A robot hand's palm needs a cover below the thumb, which also holds the thumb's cables. 120 a year, indoors. Datum at the wrist: x to the thumb, y to the back, z to the fingers, mm.

- It screws to the chassis face y = 7 by one M2 at (x 23, z 29), and to the chassis edge x = 36.2 by one M2 at (y 10.2, z 49.5). A side strip bears on it at x = 38.
- The next covers start at x = 1.5, z = 55.5 and, at the back, y = 14.2; the front surface of the one beside it lies at y = −9.
- A wrist stub of 27 mm stands about (x 5, y 10.5) up to z = 16.3.
- The thumb's root moves in front, and its leads pass through: keep the front open for x below 29 and z above 34, where the corner may have a radius of 5, and for x below 10 and z above 18. Between z = 18 and 25 the thumb's yoke swings, and needs it open for x below 12.
- Three leads of 1.4 mm side by side are tied at (12, 1.6, 46.6). From there they leave toward the palm side and down, and the tie takes their pull.

The part is a thin shell with a screw well and a cable arm inside it. Printing it in PA12 makes all three in one piece without a mould, which suits 120 a year.

The front wall is 1.6 mm thick and the side wall 1.8 mm, so that the side lies against the chassis edge. The wrist stub gets 0.2 mm all round. The opening for the thumb starts at z = 33.5 and ends at x = 29.5; beside the next cover it reaches down to z = 17. There it is open to x = 15 up to z = 26, which clears the yoke, and to x = 11 above.

The M2 screw sits in a well 6.6 mm across that reaches back to the chassis. Its floor is 2 mm thick under the head.

From this well an arm 3 mm thick rises to the leads, 0.8 mm clear of the chassis, so their pull goes straight to the screw. It ends in a tongue 4.6 mm wide and 1.6 mm thick, enough for three leads. Ears of 0.6 mm keep the cable tie from slipping off, and the tongue's rounded end spares the leads where they bend.

The part in CadQuery (millimetres):

```python
"""Recess liner."""

import math
import cadquery as cq

CLEAR = {1.6: 1.8, 2: 2.4, 3: 3.4}  # ISO 273 clearance holes
PALM = ((-14.5, 14.5, 2), (19, 14.5, 2), (23, 20.5, 5), (32, 30.5, 15), (38, 45, 12), (38, 108, 20), (40.6, 123.5, 7), (28, 135, 12), (14, 136.8, 6),
        (8, 139, 7), (-3.5, 139, 7), (-9, 131.5, 4), (-23, 129.5, 7), (-27, 119.5, 3), (-38, 115.5, 7), (-38, 45, 12), (-32, 31, 15), (-19.5, 21, 6))
HALF_W, WALL, GAP = 38, 1.6, 0.2
CHASSIS_Y = 7
RIM_Y = 14
BACK_Y = 30.5
HEEL_Y = -9
SEAM_Z = 55.5
HEEL_SPLIT = (1.5, 11)
LINER_SCREW = (23, 29)
RECESS_SILL, RECESS_SIDE = 33.5, 29.5  # of the opening behind the thumb
SIDE_SCREWS = (98, 62, 49.5)
SIDE_SCREW_Y = 10.2
STUB_AT = (5, 10.5)
STUB_D = 27
STUB_H = 16.3
LEAD_D = 1.4
TIE_W = 1.8
TIE_STAND = 1.8
SADDLE_W, SADDLE_T, SADDLE_EAR = {1: 3, 3: 4.6}, 1.6, 0.6  # for one lead and for three
RECESS_TIE, RECESS_TIE_WAY = (12, 1.6, 46.6), (-0.4, -0.8, -0.45)  # aims the thumb's leads down, so that they bow clear of the palm plate
CHASSIS_HALF_W = HALF_W - WALL - GAP


def rounded(work, *points):
    """Draws a polygon through (x, y) or (x, y, corner radius)."""
    for k, point in enumerate(points):
        here, radius = cq.Vector(*point[:2]), point[2] if len(point) > 2 else 0
        back, on = ((cq.Vector(*points[i % len(points)][:2]) - here).normalized() for i in (k - 1, k + 1))
        half = math.acos(back.dot(on)) / 2
        leg = radius / math.tan(half)
        start = here + back * leg
        work = work.lineTo(start.x, start.y) if k else work.moveTo(start.x, start.y)
        if radius:
            middle = here + (back + on).normalized() * (radius / math.sin(half) - radius)
            work = work.threePointArc(middle, here + on * leg)
    return work.close()


def front(y):
    """A workplane in X and Z at y; it extrudes toward -Y."""
    return cq.Workplane("XZ", origin=(0, y, 0))


def heel_blank(x0, x1, screw):
    """The front and the side wall of the lower palm between x0 and x1, with a well for the screw."""
    zone = cq.Workplane(origin=(x0, HEEL_Y, 0)).box(x1 - x0, RIM_Y - HEEL_Y, SEAM_Z - GAP, centered=False)
    inside = rounded(front(HEEL_Y + WALL), *PALM).offset2D(-(WALL + GAP)).extrude(HEEL_Y + WALL - RIM_Y)
    stub = (
        cq.Workplane(origin=(STUB_AT[0], (STUB_AT[1] + BACK_Y) / 2, 0))
        .slot2D(BACK_Y - STUB_AT[1] + STUB_D + 2 * GAP, STUB_D + 2 * GAP, 90)
        .extrude(STUB_H + GAP)
    )
    return (
        rounded(front(HEEL_Y), *PALM).extrude(HEEL_Y - RIM_Y)
        .intersect(zone)
        .cut(inside)
        .union(front(HEEL_Y).moveTo(*screw).circle(6.6 / 2).extrude(HEEL_Y - CHASSIS_Y))
        .cut(front(HEEL_Y).moveTo(*screw).circle(4.4 / 2).extrude(HEEL_Y - (CHASSIS_Y - 2)))
        .cut(front(HEEL_Y).moveTo(*screw).circle(CLEAR[2] / 2).extrude(HEEL_Y - CHASSIS_Y))
        .cut(stub)
    )


def saddle(plane, leads, length):
    """The tongue that leads are tied to; its ears keep the tie on, and its end is rounded for the leads."""
    half, near, far, ear, end = SADDLE_W[leads] / 2, LEAD_D / 2, LEAD_D / 2 + SADDLE_T, TIE_W / 2 + 0.1, TIE_W / 2 + 1.2
    tongue, ears = (
        rounded(cq.Workplane(plane), (near, start), (far, start), (far, end), (near, end, 1)).extrude(width, both=True)
        for start, width in ((-length, half), (ear, half + SADDLE_EAR))
    )
    return tongue.union(ears)


def make_recess_liner():
    (x, z), (tie_x, _, tie_z) = LINER_SCREW, RECESS_TIE
    side_hole = (
        cq.Workplane("YZ", origin=(CHASSIS_HALF_W, 0, 0))
        .moveTo(SIDE_SCREW_Y, SIDE_SCREWS[2])
        .circle(CLEAR[2] / 2)
        .extrude(50 - CHASSIS_HALF_W)
    )
    opening = rounded(
        front(HEEL_Y),
        (0, 17), (15, 17, 1), (15, 26, 1), (HEEL_SPLIT[1], 26), (HEEL_SPLIT[1], RECESS_SILL, 2),
        (RECESS_SIDE, RECESS_SILL, 5), (RECESS_SIDE, SEAM_Z), (0, SEAM_Z),
    ).extrude(-WALL)
    # arm for the saddle
    arm = rounded(
        front(3.2),
        (x - 2, z + 2.3), (x + 2, z + 2.3), (x - 2.5, tie_z, 3), (tie_x + 1.5, tie_z),
        (tie_x + 1.5, tie_z - 1.5), (tie_x + 4.5, tie_z - 1.5, 1.5),
    ).extrude(3.2 - (CHASSIS_Y - 0.8))
    # the middle of the cable tie: x toward the saddle, y along the leads toward the span that flexes
    way_out = cq.Vector(*RECESS_TIE_WAY)
    across = cq.Vector(0, 0, -1).cross(way_out)
    tie = cq.Plane(origin=RECESS_TIE, xDir=way_out.cross(across), normal=across)
    return (
        heel_blank(HEEL_SPLIT[0] + GAP, 50, LINER_SCREW)
        .cut(side_hole)
        .cut(opening)
        .union(arm)
        .union(saddle(tie, 3, TIE_STAND + 1.6))
    )


result = make_recess_liner()
```
